Behind its thickest part the wing of our drone drops away under the line of the body, just ahead of the pusher propeller. We want a light cover on top of the wing that carries the body's line to the trailing edge.

Measure from the wing's leading edge and its chord line, at the centre of the aircraft. The upper skin is 19.5 mm above the chord at 228 mm back and 1.3 mm above it at the trailing edge, 325 mm back. The body below is about 200 mm wide there. Stay under a line from 23 mm above the chord at 220 back to 19 mm at the trailing edge.

Two wing bolts must stay open to a key from above, through 11 mm holes centred 215 mm back and 86 mm to each side. Air at 100 km/h can pull with about 500 Pa. The cover never comes off. One per aircraft, 150 a year.

This is a shallow hood with a curved underside, needed in small numbers, so it is printed in PA12 and painted.

It starts 228 mm back, which leaves 7.5 mm behind the bolt holes. There its top stands 2 mm above the skin, and it falls in a straight line to 14 mm above the chord at the trailing edge. It is 192 mm wide, close to the body's width, and its upright corners are rounded to 4 mm.

Inside it is hollow and open below, with 1.5 mm walls. The upright corners are rounded to 2.5 mm inside, which keeps 1.5 mm all round: left square there, they would thin the wall to 0.46 mm, and that is too thin to print soundly. The pull over 192 × 97 mm is about 9 N, and the top sees roughly 1 MPa, so more wall would only add weight.

The lower edges follow the wing's skin with 0.15 mm for glue. Bonding them also keeps most water out, and needs no hole in the skin. Bonded all round, though, the cover would shut the air in as well: warmed by 30 °C in the sun, that air could push with up to 10 kPa, twenty times the pull above, and work the glue loose ahead of the propeller. So the rear wall has a notch in its middle, 5 mm wide and 5 mm high, which is kept free of glue. It reaches down to the skin, to breathe and drain: a hole higher up would leave a puddle behind the wall, and a 2 mm notch would breathe, but water would stand in it.

The model, in FreeCAD:

```python
"""Rear fairing."""

import math
import FreeCAD as App
import Part
from FreeCAD import Vector

BOND = 0.2
ROOT_CHORD = 325
FOIL_UP = 0.095
TRAILING = 1.3
FAIRING_HALF, FAIRING_FROM, FAIRING_Z, FAIRING_WALL = 96, -228, 14, 1.5
FAIRING_VENT = 5  # width and height of the notch in the rear wall, which gets no glue


def foil_height(u, chord, height):
    return 10 * height * chord * (0.2969 * u**0.5 - 0.126 * u - 0.3516 * u**2 + 0.2843 * u**3 - 0.1036 * u**4) + math.copysign(TRAILING, height) * u


def foil_point(u, chord, height, inset=0.0):
    """(y, z) from the leading edge, at a part of the chord and so far inside the skin. A negative height is the underside."""
    if not u:
        return -inset, 0
    slope = (foil_height(u + 1e-5, chord, height) - foil_height(u - 1e-5, chord, height)) / (2e-5 * chord)
    shift = inset * math.copysign(1, height) / math.hypot(1, slope)
    return -u * chord - shift * slope, foil_height(u, chord, height) - shift


def foil_edge(x, chord, height, inset=0.0):
    """Half an aerofoil from the leading edge back."""
    us = [(1 - math.cos(math.pi * k / 21)) / (1 - math.cos(math.pi * 20 / 21)) * (1 - inset / chord) for k in range(21)]
    curve = Part.BSplineCurve()
    curve.interpolate(
        Points=[Vector(x, y, z) for y, z in (foil_point(u, chord, height, inset) for u in us)],
        Parameters=[float(k) for k in range(21)],
    )
    return curve.toShape()


def half_foil(x, chord, height, inset, plinth):
    """Half a section, closed on a drafted plinth beyond the chord."""
    curve = foil_edge(x, chord, height, inset)
    front, back = curve.valueAt(curve.FirstParameter), curve.valueAt(curve.LastParameter)
    under = -math.copysign(plinth, height)
    path = [back, Vector(x, back.y - plinth / 12, under), Vector(x, front.y + plinth / 12, under), front]
    return Part.Wire([curve, *(Part.makeLine(a, b) for a, b in zip(path, path[1:]))])


def fairing_block(front, inset):
    """The fairing's outline, so far inside its outer faces, with rounded uprights."""
    half = FAIRING_HALF - inset
    points = [
        Vector(-half, FAIRING_FROM - inset, front - inset),
        Vector(-half, inset - ROOT_CHORD, FAIRING_Z - inset),
        Vector(-half, inset - ROOT_CHORD, 0),
        Vector(-half, FAIRING_FROM - inset, 0),
    ]
    block = Part.Face(Part.makePolygon(points + points[:1])).extrude(Vector(2 * half, 0, 0))
    upright = [e for e in block.Edges if abs(e.tangentAt(e.FirstParameter).z) > 0.99]
    return block.makeFillet(4 - inset, upright)  # outside and inside, so the wall stays even


def make_rear_fairing():
    """Carries the pod's line over the trailing edge."""
    front = foil_height(-FAIRING_FROM / ROOT_CHORD, ROOT_CHORD, FOIL_UP) + 2
    fairing = fairing_block(front, 0).cut(fairing_block(front, FAIRING_WALL))
    # it breathes and drains here, down to the skin
    vent_height = 2 * (TRAILING + FAIRING_VENT)
    vent = Part.makeBox(
        FAIRING_VENT, 3 * FAIRING_WALL, vent_height,
        Vector(-FAIRING_VENT / 2, -ROOT_CHORD - 1.5 * FAIRING_WALL, -vent_height / 2),
    )
    fairing = fairing.cut(vent)
    wing = Part.Face(half_foil(-200, ROOT_CHORD, FOIL_UP, -0.75 * BOND, 6)).extrude(Vector(400, 0, 0))
    return fairing.cut(wing).removeSplitter()


result = make_rear_fairing()
Part.show(result)
```
